A row of loose rollers on a pool cleaner's springy 8 mm plastic bumper rod needs an end stop, pushed on by hand from the rod's free end, over three 9 mm barbs there, for 40,000 cleaners a year. The rod has two moulded rings, 9 mm across, with square faces toward each other 4.8 mm apart and ramps on their far sides; from the midpoint between them, the last 20 mm roller ends 8.1 mm away, and its nose, up to 13 mm across, reaches 3 mm closer. The rollers can push along the rod with up to 24 N when the cleaner leans on them out of the chlorinated water.

The stop snaps over one ring and sits between the two. Its web is 4.4 mm thick, which leaves 0.4 mm of play between the square faces, and its bore is 8.1 mm on the 8 mm rod.

To get there the bore has to pass the three barbs at the rod's end and then that ring, each 9 mm across, 11% over size. HDPE stretches for part of that and the springy rod squeezes for the rest; a small lead at the bore's entry helps. Once home, 24 N on the ring's 12 mm² of shoulder is 2 MPa.

A web alone would leave the roller's nose bare, so the outside carries on as a 20 mm sleeve, 14 mm long, that continues the line of the rollers. The recess at each end is 14.6 mm across and 4.8 mm deep. The 13 mm nose turns in it without touching, and the sleeve's edge stops 1.1 mm short of the roller's face. It is one round moulding, parted at its wide end.

The model, in FreeCAD:

```python
"""Roller retainer."""

import FreeCAD as App
import Part
from FreeCAD import Vector

ROLLER_D = 20
ROLLER_CUP_D = 14.6
RETAINER_LENGTH, RETAINER_WEB, RETAINER_BORE = 14, 4.4, 8.1


def turned(points):
    """A solid of revolution from its half section."""
    corners = [Vector(x, 0, z) for x, z in points]
    face = Part.Face(Part.makePolygon(corners + corners[:1]))
    return face.revolve(Vector(0, 0, 0), Vector(0, 0, 1), 360)


r, cup, bore = ROLLER_D / 2, ROLLER_CUP_D / 2, RETAINER_BORE / 2
half, web = RETAINER_LENGTH / 2, RETAINER_WEB / 2
retainer = turned([(cup, -half), (r, -half), (r - 0.2, half), (cup, half), (cup - 0.2, web), (bore, web), (bore, 0.4 - web),
                   (bore + 0.3, -web), (cup - 0.2, -web)])

# Round the outer rim at the top
rim = [e for e in retainer.Edges
       if isinstance(e.Curve, Part.Circle)
       and abs(e.Curve.Radius - (r - 0.2)) < 1e-4
       and abs(e.Curve.Center.z - half) < 1e-4]
retainer = retainer.makeFillet(0.8, rim)

result = retainer
Part.show(result)
```
